Here is the outer side wall of a valve box on a washing robot. It closes the gear side and stands on a saddle. Origin: the valve stem's axis; y aft, z up, in mm.

A printed cover, with corners near (95, -45), (95, 41), (-30, 41) and (-37, -37), has bosses for M3 screws at (-21, 36.5), (19, 36.5), (57, 36.5), (90.5, 36.5), (70, 32), (90.5, -40) and (-32, -33). A tie bar takes M3 at (16.5, -40).

The saddle takes M3 screws at (-33.5, -61) and (25.5, -61), but its height varies by 2.5 either way. A bar passes through below: keep y -15 to 15 free under z -57.

A 16 gear hub turns at the origin. It carries an 84 long hand lever that sweeps 6 outside this wall's inner face. Loads are light: knocks and a hand on the lever. The valve runs at up to 121 °C, in spray. 200 a year.

This is a flat wall with holes, beside a hot valve, in the wet. Phenolic laminate doesn't rust or soften at that heat, and a router cuts the outline and all the holes from sheet without tooling.

The lever sets the thickness. At 3 mm, plus a 1.65 mm button head, the lever still passes over the cover's screws with more than 1 mm to spare.

The outline follows the cover and runs down into two feet at z -69, with an arch between them for the bar. The arch is open from y -22 to 19 at its top and wider at its mouth. All corners have a 2 mm radius.

The feet have upright slots, 3.2 mm wide, that let the screws sit 3 mm above or below their nominal height. The wall stays at the valve's height and the slots take up the saddle's, so the pipe isn't strained. An 18 mm hole clears the gear's hub by 1 mm all round. The other eight holes are 3.4 mm for M3.

CAD program (build123d, mm):

```python
"""Right cheek, drawn flat about the valve stem's axis: here x runs aft and y up, and the outer face lies on z = 0."""

from build123d import *

BAR_PLATE = 7.94
PLATE = 9.53
CLEAR = {3: 3.4, 4: 4.5, 5: 5.5, 6: 6.6, 8: 9}  # clearance holes
BRIDGE_Z = 275.5
MAST_PLAY = 3  # up and down at the feet, for the saddle's varying height
SADDLE_WEB = 3.2
BRIDGE_TOP = BRIDGE_Z + BAR_PLATE
SADDLE_Z = BRIDGE_TOP + SADDLE_WEB - PLATE
VALVE_Z = 343
CHEEK_T = 3
COVER_ROOF = 41
CHEEK = [(-40, -69), (-27, -69), (-22, -51), (19, -51), (20, -69), (31, -69), (33, -45), (95, -45), (95, COVER_ROOF), (-30, COVER_ROOF)]
COVER_SCREWS = [(-21, 36.5), (19, 36.5), (57, 36.5), (90.5, 36.5), (70, 32), (90.5, -40), (-32, -33)]
FOOT_SCREWS = [(y, SADDLE_Z + PLATE / 2 - VALVE_Z) for y in (-33.5, 25.5)]
TIE_AT = (16.5, -40)
FOOT_SLOT = 3.175
GEAR_HUB = 16


def polygon(points):
    """A closed sketch through the points, whichever way round they run."""
    area = sum(a[0] * b[1] - a[1] * b[0] for a, b in zip(points, [*points[1:], points[0]]))
    with BuildSketch(mode=Mode.PRIVATE) as shape:
        Polygon(*(points if area > 0 else points[::-1]), align=None)
    return shape.sketch


def valve_cheek():
    with BuildPart(mode=Mode.PRIVATE) as cheek:
        with BuildSketch() as face:
            add(polygon(CHEEK))
            fillet(face.vertices(), 2)
            with Locations(*FOOT_SCREWS):  # upright, so that the screws can follow the saddle's height
                SlotCenterToCenter(2 * MAST_PLAY, FOOT_SLOT, rotation=90, mode=Mode.SUBTRACT)
        extrude(amount=CHEEK_T)
        with Locations(*COVER_SCREWS, TIE_AT):
            Hole(CLEAR[3] / 2)
    return cheek.part


with BuildPart() as cheek:
    add(valve_cheek())
    Hole(GEAR_HUB / 2 + 1)  # for the valve gear's hub

result = cheek.part
```
